One axle drives both wheels in each foot of a toy robot; two feet and 100,000 robots make 200,000 a year. Measure x along the axle from the middle of the foot.

The wheels are acetal with blind 1.92 mm bores. The bores open at x ±9.8 and end at ±14.8. An acetal gear with a 2.32 mm through bore sits from x 2.1 to 6.7 and is pushed on from the negative end. The axle turns in greased plastic holes of 2.15 mm, from x 7.7 to 9.65 on both sides.

It runs at about 216 rpm and is rated for 20 mN m. If one wheel jams, that wheel takes up to 61 mN m. Nothing may creep along the axle or slip on it in the toy's life. Dust and damp floors are normal.

With one wheel jammed, the 2 mm shaft sees 16 x 61 / (π x 2³) = 39 MPa in shear, so soft steel is enough. At 200,000 a year I head it cold from C10C wire, which forms the steps without cutting, and plate it with nickel against damp.

The length is 29.6 mm, so the axle bottoms in both blind hubs and the wheels set their own spacing.

The gear has to pass one wheel seat on its way in. I give it a thicker seat of 2.4 mm, so its 2.32 mm bore slides over the 2 mm end, even after a knurl has raised that by 0.1 mm. It stops on a collar, 3.4 mm across and 0.7 mm wide, which stays 0.3 mm clear of the bearing wall.

Wheel and gear seats are knurled to carry the torque. The bearing lengths stay smooth, and both ends are pointed by 0.2 mm to start the hubs.

The part in build123d (millimetres):

```python
"""Axle, drawn along z: z here is x in the foot, from the same middle."""

import math
from build123d import *

def outline(plane, corners, inset=0.0, w=0.0, lean=0.0):
    """A closed wire through corners (u, v, radius), moved in by inset, at height w + lean * v."""
    p = [Vector(c[0], c[1]) for c in corners]
    way = math.copysign(1, sum(a.cross(b).Z for a, b in zip(p, p[1:] + p[:1])))
    runs = []
    for a, b, c, corner in zip(p[-1:] + p, p, p[1:] + p[:1], corners):
        d1, d2 = (b - a).normalized(), (c - b).normalized()
        n1, n2 = (Vector(-d.Y, d.X) * way for d in (d1, d2))
        tip, run = b + (n1 + n2) * (inset / (1 + n1.dot(n2))), None
        if len(corner) > 2 and corner[2]:
            r = max(corner[2] - inset * math.copysign(1, d1.cross(d2).Z * way), 0.15)
            half = math.acos(d1.dot(d2)) / 2
            run = [tip - d1 * r * math.tan(half), tip + (d2 - d1).normalized() * r * (1 / math.cos(half) - 1), tip + d2 * r * math.tan(half)]
        runs.append([plane.from_local_coords((q.X, q.Y, w + lean * q.Y)) for q in run or [tip]])
    edges = []
    for run, after in zip(runs, runs[1:] + runs[:1]):
        edges += [Edge.make_three_point_arc(*run)] if len(run) > 1 else []
        edges.append(Edge.make_line(run[-1], after[0]))
    return Wire(edges)


def turned(profile, origin=(0, 0, 0), axis=(0, 0, 1), seam=(1, 0, 0)):
    """A profile (radius, height, corner radius) revolved about an axis."""
    with BuildPart() as part:
        with BuildSketch(Plane(origin, seam, Vector(seam).cross(Vector(axis)))):
            add(Face(outline(Plane.XY, profile)))
        revolve(axis=Axis(origin, axis))
    return part.part.solid()


PIN_D = 2
WHEEL_X = (9.8, 15.8)
HUB_FLOOR = 1
AXLE_LENGTH = 2 * (WHEEL_X[1] - HUB_FLOOR)  # it bottoms in the blind hubs of both wheels
GEAR_SEAT_D = 2.4
AXLE_COLLAR = (3.4, 0.7)
OUTPUT_X = (2.1, 5.1, 6.7)


def stepped(d, length, *steps):
    """The profile of a pointed shaft, with thicker steps (diameter, from, to) that adjoin."""
    r, end, point = d / 2, length / 2, d / 10
    middle = [(r, steps[0][1]), *((step / 2, z) for step, *span in steps for z in span), (r, steps[-1][2])]
    return [(0, -end), (r - point, -end), (r, point - end), *middle, (r, end - point), (r - point, end), (0, end)]


AXLE = stepped(PIN_D, AXLE_LENGTH, (GEAR_SEAT_D, *OUTPUT_X[::2]), (AXLE_COLLAR[0], OUTPUT_X[2], OUTPUT_X[2] + AXLE_COLLAR[1]))
profile = AXLE

with BuildPart() as part:
    add(turned(profile))

result = part.part
```
